- Carries brake solenoid and encoder readers inside a robot joint.
- Datum: the joint's axis, and the tops of three M3 standoffs on a 37.5 mm radius at 60°, 180° and 300° from the side port. More standoffs screw in from above.
- A bearing, 15 mm outside and 3 wide, sits on a central tube and is the true centre.
- Solenoid body 10 mm, on radius 19 at 120°; two M2 screws 15 apart across that radius.
- A fixed 3 mm dowel on radius 19 at 180° gives the angle.
- Two readers, 7 × 22 mm, centred on radius 17 at 240°, one above and one below. Each needs 0.5 ± 0.1 mm to a 26 mm magnet ring. Both take 2 mm dowels 17.5 apart and share M2 screws 10 apart.
- A 3.2 mm wire bundle rises 38.5 mm from the axis, toward the port, and must be tied down.
- 6,000 a year.

What matters is where the holes lie, so a flat plate is enough. I laser cut it from 2 mm DC01, which bends well and holds five turns of M2 for the solenoid's screws. Zinc plating protects it.

The readers' 0.5 mm gap should need no setting. The seats for bearing, solenoid and all dowels are therefore reamed from one jig. The bearing centres the plate and the 3 mm dowel clocks it. The upper standoffs' studs pass through 3.6 mm holes and only clamp, so they can't pull it off centre.

The outline has an ear at each post and a lobe under the solenoid. The waists between them leave ways for wires.

Toward the port a 5 mm wide tab is bent up beside the wire bundle. Its head is 8 mm wide, so the tie can't slip off. The inside bend radius is 2 mm, equal to the sheet.

The model, in FreeCAD:

```python
"""Mounting plate large."""

import math
import FreeCAD as App
import Part
from FreeCAD import Vector

DOWEL_GRIP = 0.02  # a pressed dowel's hole is reamed so much smaller
POST_ANGLES = (60, 180, 300)  # cap screws and the standoffs under them, from the port
TUBE_BEARING_D = 15
TAB_W = 5
TAB_H = 7.5
TAB_HEAD = (8, 2)
TAB_CORNER = 0.8
TAB_BEND = 2
BUNDLE_D = 3.2
PIN_R = 19
BRAKE_ANGLE = 120
CLOCK_PIN, CLOCK_ANGLE, CLOCK_PLAY = (3, 18), 180, 0.1  # a dowel in the end shield clocks the mounting plate, and so the solenoid, to it
SOLENOID_D = 10
SOLENOID_EARS = 15
READER_R = 17
READER_SCREWS = 10
READER_ANGLE = 240
READER_PIN, READER_PINS = (2, 8), 17.5  # two dowels through the mounting plate place both readers
PLATE_T = 2
PLATE_WAIST = 17
PLATE_POST_HOLE = 3.6
CLEAR = {2: 2.4, 2.5: 2.9, 3: 3.4, 4: 4.5, 6: 6.6}

# The plate is drawn with its underside on z = 0, at the standoffs' tops. +z is toward the cap, +x toward the port.
radius = 45
post_r = 37.5
lane_x = radius - 6.5
tab_x = lane_x - BUNDLE_D / 2 - PLATE_T - TAB_BEND


def polar(r, angle):
    return Vector(r * math.cos(math.radians(angle)), r * math.sin(math.radians(angle)), 0)


def pair(r, angle, apart):
    """Two points to either side of a radius."""
    turn = App.Rotation(Vector(0, 0, 1), angle)
    return [turn.multVec(Vector(r, side * apart / 2, 0)) for side in (-1, 1)]


def rounded_face(corners):
    """Face within corners (point, radius); radius 0 leaves a corner sharp."""
    bends = []
    for i, (p, r) in enumerate(corners):
        if r == 0:
            bends.append((p, p, p))
            continue
        u = (corners[i - 1][0] - p).normalize()
        v = (corners[(i + 1) % len(corners)][0] - p).normalize()
        half = u.getAngle(v) / 2
        reach = r / math.tan(half)
        middle = p + (u + v).normalize() * (r / math.sin(half) - r)
        bends.append((p + u * reach, middle, p + v * reach))
    edges = []
    for i, (start, middle, end) in enumerate(bends):
        edges.append(Part.LineSegment(bends[i - 1][2], start).toShape())
        if corners[i][1] > 0:
            edges.append(Part.Arc(start, middle, end).toShape())
    return Part.Face(Part.Wire(edges))


def plate_outline():
    """Corners (point, radius): an ear at each post, a lobe for the solenoid."""
    ear = lambda a: [(p, 2.5) for p in pair(post_r + 3.4, a, 8)]
    waist = lambda a, r, apart: [(p, 3) for p in pair(r, a, apart)]
    before, after = waist(0, PLATE_WAIST, 20)
    return [after, *ear(60), *waist(BRAKE_ANGLE, PIN_R + 7.5, 20), *ear(180), *waist(READER_ANGLE, READER_R + 3.5, 17), *ear(300), before]


flat = rounded_face(plate_outline()).extrude(Vector(0, 0, PLATE_T))

inner, top = tab_x + TAB_BEND, PLATE_T + TAB_H
side = [
    (PLATE_WAIST, 0, 0),
    (inner + PLATE_T, 0, TAB_BEND + PLATE_T),
    (inner + PLATE_T, top, 0),
    (inner, top, 0),
    (inner, PLATE_T, TAB_BEND),
    (PLATE_WAIST, PLATE_T, 0),
]
tab = rounded_face([(Vector(x, -TAB_W / 2, z), r) for x, z, r in side]).extrude(Vector(0, TAB_W, 0))

# the head keeps the tie on
head_w, head_h = TAB_HEAD
head_corners = [(-head_w / 2, top - head_h), (head_w / 2, top - head_h), (head_w / 2, top), (-head_w / 2, top)]
head = rounded_face([(Vector(inner, y, z), TAB_CORNER) for y, z in head_corners]).extrude(Vector(PLATE_T, 0, 0))

plate = flat.multiFuse([tab, head]).removeSplitter()

holes = [
    ([polar(post_r, a) for a in POST_ANGLES], PLATE_POST_HOLE),
    (pair(READER_R, READER_ANGLE, READER_SCREWS), CLEAR[2]),
    (pair(PIN_R, BRAKE_ANGLE, SOLENOID_EARS), 2),  # M2, threaded right through
    ([Vector(0, 0, 0)], TUBE_BEARING_D + 0.01),
    ([polar(PIN_R, BRAKE_ANGLE)], SOLENOID_D + 0.02),
    ([polar(PIN_R, CLOCK_ANGLE)], CLOCK_PIN[0] + CLOCK_PLAY),
    (pair(READER_R, READER_ANGLE, READER_PINS), READER_PIN[0] - DOWEL_GRIP),
]
drills = [Part.makeCylinder(d / 2, PLATE_T + 2, p - Vector(0, 0, 1)) for points, d in holes for p in points]

result = plate.cut(drills)
Part.show(result)
```
